A robot's tool housing hangs from the upper arm on this pin, which goes in from one side through two ears, 80 to 132 mm either side of the middle and bored 50 mm. Between the ears the arm holds two taper roller bearings of 40 mm bore, from 43 to 62 mm either side, each with a lip seal running on 50 mm; on the far side a separate sleeve of 40 × 50 mm fills the ear and ends at 129 mm, where an M35 × 1.5 nut 52 mm across and 9 mm thick sets the bearings; a recess 70 mm across and 4 mm deep in that ear's outer face lets the nut in. The nearer bearing takes up to 10 kN while the joint swings, the near end is exposed to washing down, and one is needed for each of 600 robots a year.

The pin has to pass both bearings from the near side, so it is thick only at that end: 50 mm through the near ear and under its seal, then 40 mm through both bearings and the far sleeve.

The step between them stands 62 mm from the middle and backs the first bearing's inner ring. The nut, pushing through the sleeve, presses the second one inward. One thread therefore sets the play of the whole joint.

If the pin only rests in the middles of the ears, 10 kN at the nearer bearing bends it by 10 × 53.5 × 158.5 / 212 = 400 N m: about 64 MPa in a 40 mm section. Size follows the bearings, not strength. I turn it from heat-treated 42CrMo4 and grind the seats, with 0.04 mm of interference allowed in the ear.

A head 84 mm across and 6 thick stops the pin against the ear and covers the bore. It is painted, as the weather reaches it.

The model, in OpenSCAD:

```openscad
// Wrist pin.

$fn = 180;

LEAD_IN = 1;
PRESS = 0.04;
RING_FIT = 0.02;  // mean interference of a bearing's ring, as m6 and N7 give it
TIP_SEAT = 43;
WRIST_OUT = 132;

head_r = 84 / 2;
seat_r = (50 + PRESS) / 2;
ring_r = (40 + RING_FIT) / 2;
thread_r = 35 / 2;

bottom = -WRIST_OUT - 6;
seat_end = -TIP_SEAT - 19;
ring_end = 126;
top = 139;

// A shaft's outline, with its outer corners chamfered.
rotate_extrude()
    polygon([
        [0, bottom],
        [head_r - LEAD_IN, bottom],
        [head_r, bottom + LEAD_IN],
        [head_r, -WRIST_OUT - LEAD_IN],
        [head_r - LEAD_IN, -WRIST_OUT],
        [seat_r, -WRIST_OUT],
        [seat_r, seat_end - LEAD_IN],
        [seat_r - LEAD_IN, seat_end],
        [ring_r, seat_end],
        [ring_r, ring_end - LEAD_IN],
        [ring_r - LEAD_IN, ring_end],
        [thread_r, ring_end],
        [thread_r, top - LEAD_IN],
        [thread_r - LEAD_IN, top],
        [0, top]
    ]);
```
